Two guides keep the 20 mm press rod of a garage bench press upright as it slides down and up, one above and one below, so 8,000 are needed a year. Each lies on the flat legs of two steel rails that leave a 24 mm gap for the rod, and is held by an M10 bolt in each rail, 22 mm either side of the rod's axis. The rod should have about 0.5 mm of play all round; the pressing force runs along it and leaves the guide only sideways rubbing, in damp, oily air, and under the lower rails there is 22 mm for guide and bolt heads before they reach the raised rod's nose.

A flat plate across the gap does this job. With 8,000 a year, a compound die that pierces and blanks it from strip in one stroke pays for itself.

The 21 mm centre hole gives the rod 0.5 mm all round, and a 0.07 mm powder coat takes little of it. The two 11 mm bolt holes also let the guide shift a little, so that it can be centred on the rod before the bolts are tightened.

The strip is 4 mm thick S235, since in pressing it only steadies the rod. With a 6.4 mm bolt head it takes 10.4 mm of the 22 mm below the rails. All three holes are wider than the strip is thick, so the punches stand up to the work, and the narrowest web, between rod hole and bolt hole, is 22 - 10.5 - 5.5 = 6 mm. The outline is 40 x 76 mm with 2 mm corners, which leaves 9.5 mm beside the rod hole.

The part in build123d (millimetres):

```python
"""Rod guide."""

from build123d import *

METRIC = {6: (6.6, 10, 4, 5.2, 6.4, 12, 1.6), 10: (11, 16, 6.4, 8.4, 10.5, 20, 2), 12: (13, 18, 7.5, 10.8, 13, 24, 2.5)}
clear = {size: row[0] for size, row in METRIC.items()}
guide_len, guide_w, guide_t, guide_bolt_y, corner_r = 76, 40, 4, 22, 2
rod_d = 20
rod_play = 1

with BuildPart() as guide:
    with BuildSketch():
        RectangleRounded(guide_w, guide_len, corner_r)
        Circle((rod_d + rod_play) / 2, mode=Mode.SUBTRACT)
        with GridLocations(0, 2 * guide_bolt_y, 1, 2):
            Circle(clear[10] / 2, mode=Mode.SUBTRACT)
    extrude(amount=guide_t)

result = guide.part
```
